This is the outer link of a SCARA robot. Datum: elbow axis, x towards the tool.

From above:
- elbow reducer: pilot 63, flange 79, six M4 on 71
- motor brackets: M5 at x 58, 98, 137, 177, y ±53, with 4 mm dowels midway at x 78 and 157
- M8×1 sensor (−17, 48), M5 clip (14, 49), M4 earth (33, 50)

From below:
- x 218: two screw bearings, 26 × 8 each; cap with 1.3 mm spigot (1 mm goes in, so the cap bears on the bearings and not on the arm), 40 across, four M3 on 33
- x 275: spindle housing, spigot 56 × 18, six M3 on 64; its bearing needs a 50 mm lip above
- x 82: 16 mm stop pin with a 40 mm buffer
- tower: M5 screws up at x 203 and 250, y ±52; 4 mm dowels on top at x 225

A cover 117 mm wide inside wraps the tip, round about x 279. Worst load: 200 N upward at x 275. 30 a year.

Elbow, ball screw and spindle must stay parallel, so I mill the arm from one 25 mm plate of 6061 and bore all three seats in one set-up.

The finished thickness is 20 mm. The screw's bearings settle that: 16 mm of bearings, a 3 mm lip above them and 1 mm for the cap's spigot. The width is 116 mm, which leaves the cover 0.5 mm a side, and the tip is round about x 279 to match.

Strength isn't the limit. 200 N at 275 mm is 55 N m, and beside the 63 mm elbow bore 53 mm of width remains: 55,000 / (53 × 20² / 6) = 16 MPa.

So I can take weight out. A pocket underneath, 88 × 84 and 15 mm deep, saves 0.3 kg. It starts at x 102, where the stop's buffer ends, and leaves 16 mm ribs at the sides for the bracket screws. The tower's screw heads are sunk into the underside.

CAD program (CadQuery, mm):

```python
"""Forearm."""

import math
import cadquery as cq


def polar(radius, angle, about=(0, 0)):
    return about[0] + radius * math.cos(math.radians(angle)), about[1] + radius * math.sin(math.radians(angle))


def circle(diameter, count, first=0, about=(0, 0)):
    return [polar(diameter / 2, first + k * 360 / count, about) for k in range(count)]


def corners(x, y, about=(0, 0)):
    return [(about[0] + i * x, about[1] + j * y) for i, j in ((-1, -1), (1, -1), (1, 1), (-1, 1))]


def moved(points, by):
    return [(x + by[0], y + by[1]) for x, y in points]


def belt_centres(teeth, small, large):
    """Distance between two pulleys at which an endless belt is tight."""
    r1, r2, c = small * BELT_PITCH / math.tau, large * BELT_PITCH / math.tau, teeth * BELT_PITCH / 3
    for _ in range(20):
        a = math.asin((r2 - r1) / c)
        c = (teeth * BELT_PITCH - r1 * (math.pi - 2 * a) - r2 * (math.pi + 2 * a)) / (2 * math.cos(a))
    return c


PITCH = {3: 0.5, 4: 0.7, 5: 0.8, 6: 1, 8: 1.25}
CLEAR = {3: 3.4, 4: 4.5, 5: 5.5, 6: 6.6, 8: 9}
SUNK = {3: 6, 4: 8, 5: 9, 6: 11}  # counterbore for a cap screw, 0.5 deeper than its head
THREAD = {3: 10, 4: 12, 5: 14}  # depth of a blind thread; its pilot is three pitches deeper
LEAD_IN = 0.5  # chamfer at the mouth of a seat
DOWEL, DOWEL_L = 4, 12  # ISO 2338
DOWEL_DEPTH = DOWEL_L / 2 + 1
TIGHT = -0.02
SENSOR = 8
FOREARM_L = 275
ARM_EARTH = (33, 50)
ELBOW_BOLTS, ELBOW_SCREW, ELBOW_PILOT = circle(71, 6), 4, 63
ARM_W = 116
ARM_T = 20
FOREARM_END = FOREARM_L + 4  # centre of the round tip
POCKET_W, POCKET_DEPTH, POCKET_R = 84, 15, 12  # lightening pockets underneath
FOREARM_POCKET = (102, 190)
STOP_AT = (82, 0)
STOP_PIN = 16
STOP_DEPTH = 16
ELBOW_VANE_TURN = 110
ELBOW_SENSOR = polar(51, ELBOW_VANE_TURN)
CLIP_SCREW = (14, 49)
BELT_PITCH = 5
LIFT_TEETH = 24
LIFT_BELT = 80
ROLL_TEETH = 20
WHEEL_TEETH = 60
ROLL_BELT = 89
SCREW_X = 218  # the ball screw
LIFT_MOTOR_X = SCREW_X - belt_centres(LIFT_BELT, LIFT_TEETH, LIFT_TEETH)
ROLL_MOTOR_X = FOREARM_L - belt_centres(ROLL_BELT, ROLL_TEETH, WHEEL_TEETH)
CHEEK_T = 10
CHEEK_Y, CHEEK_SCREW = (ARM_W - CHEEK_T) / 2, 20
BRACKET_SCREWS = [p for x in (LIFT_MOTOR_X, ROLL_MOTOR_X) for p in corners(CHEEK_SCREW, CHEEK_Y, (x, 0))]
CHEEKS = [(x, y) for x in (LIFT_MOTOR_X, ROLL_MOTOR_X) for y in (-CHEEK_Y, CHEEK_Y)]
QUILL_AT = (FOREARM_L, 0)
HOUSING_D = 56
HOUSING_LIP = 50
HOUSING_BOLTS = circle(64, 6, 30)
SPINDLE_TOP = -2
SCREW_AT = (SCREW_X, 0)
FIXED_BEARING, FIXED_TOP = (10, 26, 8), -3  # two 7000
CAP_BORE = 21.5
CAP_BOLTS = circle(33, 4, 45)
UPRIGHT_Y = 47
UPRIGHT_T = 10
UPRIGHT_SCREWS, UPRIGHT_DOWEL = (203, 250), 225
TOP, BOTTOM = 0, -ARM_T  # heights of the arm's two faces


def turned(profile):
    """A solid of revolution about z, from (radius, z) corners."""
    return cq.Workplane("XZ").polyline(profile).close().revolve(360, (0, 0), (0, 1))


def sink(body, mouths, face, wall):
    """Cuts a round hole at each mouth in the top or bottom face; wall lists (radius, depth) from the mouth inward."""
    inward = -1 if face == TOP else 1
    profile = [(0, 0), *((r, inward * z) for r, z in wall)]
    if wall[-1][0]:
        profile.append((0, inward * wall[-1][1]))
    tool = turned(profile).val()
    holes = cq.Workplane("XY", origin=(0, 0, face)).pushPoints(mouths).eachpoint(lambda loc: tool.moved(loc))
    return body.cut(holes)


def point(d):
    """Length of a 118 degree drill point."""
    return d / 2 / math.tan(math.radians(59))


def predrill(d):
    """The drill that goes before a reamer."""
    return round(d) - (0.1 if d < 5 else 0.2)


def plain(body, mouths, face, d, depth):
    return sink(body, mouths, face, [(d / 2, 0), (d / 2, depth)])


def seat(body, mouths, face, d, depth, lead=LEAD_IN):
    """A bore for a pilot or bearing, with its lead-in."""
    return sink(body, mouths, face, [(d / 2 + lead, 0), (d / 2, lead), (d / 2, depth)])


def reamed(body, mouths, face, d, depth):
    """A blind hole for a pin, with its lead-in and the drill's end."""
    r = predrill(d) / 2
    return sink(body, mouths, face, [(d / 2 + 0.3, 0), (d / 2, 0.3), (d / 2, depth), (r, depth), (r, depth + 1), (0, depth + 1 + point(2 * r))])


def tapped(body, mouths, face, m):
    """A blind thread and its pilot hole."""
    depth, r = THREAD[m], (m - PITCH[m]) / 2
    return sink(body, mouths, face, [(m / 2, 0), (m / 2, depth), (r, depth), (r, depth + 3 * PITCH[m]), (0, depth + 3 * PITCH[m] + point(2 * r))])


def counterbored(body, mouths, face, m, through):
    depth = m + 0.5
    return sink(body, mouths, face, [(SUNK[m] / 2, 0), (SUNK[m] / 2, depth), (CLEAR[m] / 2, depth), (CLEAR[m] / 2, through)])


UPRIGHT_MIDDLES = (-UPRIGHT_Y - UPRIGHT_T / 2, UPRIGHT_Y + UPRIGHT_T / 2)
UPRIGHT_BOLTS = [(x, y) for y in UPRIGHT_MIDDLES for x in UPRIGHT_SCREWS]
UPRIGHT_DOWELS = [(UPRIGHT_DOWEL, y) for y in UPRIGHT_MIDDLES]

pocket = (
    cq.Workplane("XY", origin=(sum(FOREARM_POCKET) / 2, 0, BOTTOM))
    .box(FOREARM_POCKET[1] - FOREARM_POCKET[0], POCKET_W, POCKET_DEPTH, centered=(True, True, False))
    .edges("|Z")
    .fillet(POCKET_R)
)

arm = (
    cq.Workplane("XY")
    .center(FOREARM_END / 2, 0)
    .slot2D(FOREARM_END + ARM_W, ARM_W)
    .extrude(-ARM_T)
    .cut(pocket)
)
arm = seat(arm, [(0, 0)], TOP, ELBOW_PILOT, ARM_T)
arm = tapped(arm, [*ELBOW_BOLTS, ARM_EARTH], TOP, ELBOW_SCREW)
arm = tapped(arm, [*BRACKET_SCREWS, CLIP_SCREW], TOP, 5)
arm = reamed(arm, CHEEKS + UPRIGHT_DOWELS, TOP, DOWEL + TIGHT, DOWEL_DEPTH)
arm = plain(arm, [ELBOW_SENSOR], TOP, SENSOR, ARM_T)
for at, bore, top, lip, bolts in (
    (QUILL_AT, HOUSING_D, SPINDLE_TOP, HOUSING_LIP, HOUSING_BOLTS),
    (SCREW_AT, FIXED_BEARING[1] + TIGHT, FIXED_TOP, CAP_BORE, CAP_BOLTS),
):
    arm = seat(arm, [at], BOTTOM, bore, ARM_T + top)
    arm = plain(arm, [at], TOP, lip, ARM_T)
    arm = tapped(arm, moved(bolts, at), BOTTOM, 3)
arm = counterbored(arm, UPRIGHT_BOLTS, BOTTOM, 5, ARM_T)
arm = seat(arm, [STOP_AT], BOTTOM, STOP_PIN + TIGHT, STOP_DEPTH)

result = arm
```
